Pressed on a small motor's shaft, this pinion drives a 28-tooth crown gear at a ratio of 3.5 to 1. Distances are from the motor's front face: a boss reaches 1.6 mm, and the 2 mm shaft ends at 9 mm, knurled to 2.06 mm up to about 5.4 mm and plain beyond. The crown's teeth, module 0.5, lie from 6.9 to 8.0 mm, its disc passes 2.8 mm below the shaft's axis, and another gear passes 3.1 mm above it. The motor runs at up to 12,500 rpm and stalls at 3.3 mN m. The gearbox is greased, and 8,000 pinions are needed a year.

Eight teeth at module 0.5 leave only about 0.5 mm of plastic between root and shaft. A knurl pressed in there could split it. So the grip and the teeth are kept apart: a plain hub, 5 mm in diameter and 3 mm long, takes the knurl with a wall of 1.5 mm, and the teeth sit over the smooth end of the shaft.

Acetal is moulded round a core pin for a bore of 1.98 mm, 0.02 mm tight. The bore is closed by a 0.9 mm cap, so the shaft's end sets the position and the press needs no gauge. The hub then stops 0.8 mm short of the motor's boss.

The teeth are 4.5 mm long and cover the crown's ring with room at both ends. Their tips reach 2.65 mm, which clears the disc by 0.15 mm. Shifting them outward by 0.3 of the module thickens the roots.

The part in CadQuery (millimetres):

```python
"""Pinion. z along the motor's shaft, whose end stops on the floor of the bore at z = 0. The hub grips the knurl; under the teeth the shaft is plain."""

from math import acos, cos, pi, radians, sin, tan
import cadquery as cq

BOTH = (-1, 1)
PRESS = 0.02
FAST_TEETH = (0.5, 20, 0.3, 1)  # module, pressure angle, shift, and the pinion's addendum in modules
BACKLASH = 0.1
PINION_Z = 8
PINION_L, PINION_CAP = 4.5, 0.9
PINION_HUB = (5, 3)  # diameter and length of the plain ring that takes the knurl of the motor's shaft
MOTOR_SHAFT_D = 2


def polar(radius, angle):
    return radius * cos(angle), radius * sin(angle)


def involute(angle):
    return tan(angle) - angle


def half_tooth(teeth, module, angle, shift, thinning, radius):
    """Half the angle that an involute tooth takes up at this radius."""
    pressure, pitch = radians(angle), module * teeth / 2
    thickness = module * (pi / 2 + 2 * shift * tan(pressure)) - thinning
    return thickness / (2 * pitch) + involute(pressure) - involute(acos(min(1, pitch * cos(pressure) / radius)))


def spur(teeth, form, pinion=False, gap_first=False):
    """A spur gear's outline with fully rounded roots, and a tooth or a gap on +x. Pinions are shifted out; wheels are shifted in and give the backlash."""
    module, angle, shift, addendum = form
    shift, thinning, addendum = (shift, 0, addendum) if pinion else (-shift, BACKLASH, 1)
    root, start, tip = (module * (teeth / 2 + shift + rise) for rise in (-1.25, -0.75, addendum))
    radii = [start + (tip - start) * share for share in (0, 0.2, 0.4, 0.7, 1)]
    flank, step = [(r, half_tooth(teeth, module, angle, shift, thinning, r)) for r in radii], 2 * pi / teeth
    gear = cq.Workplane("XY").moveTo(*polar(start, step * gap_first / 2 - flank[0][1]))
    for k in range(teeth):
        middle = step * (k + gap_first / 2)
        rising, falling = ([polar(r, middle + way * a) for r, a in flank] for way in BOTH)
        gear = (
            gear.threePointArc(rising[1], rising[2])
            .threePointArc(rising[3], rising[4])
            .lineTo(*falling[4])
            .threePointArc(falling[3], falling[2])
            .threePointArc(falling[1], falling[0])
            .threePointArc(polar(root, middle + step / 2), polar(start, middle + step - flank[0][1]))
        )
    return gear.close()


hub_d, hub_l = PINION_HUB
teeth = spur(PINION_Z, FAST_TEETH, pinion=True, gap_first=True).extrude(-PINION_L).translate((0, 0, PINION_CAP))
hub = cq.Workplane("XY", origin=(0, 0, PINION_CAP - PINION_L)).circle(hub_d / 2).extrude(-hub_l)
bore = cq.Workplane("XY").circle((MOTOR_SHAFT_D - PRESS) / 2).extrude(-(PINION_L + hub_l))

result = (
    teeth.union(hub)
    .cut(bore)
    .faces("<Z")
    .edges(cq.selectors.RadiusNthSelector(0))
    .chamfer(0.3)
)
```
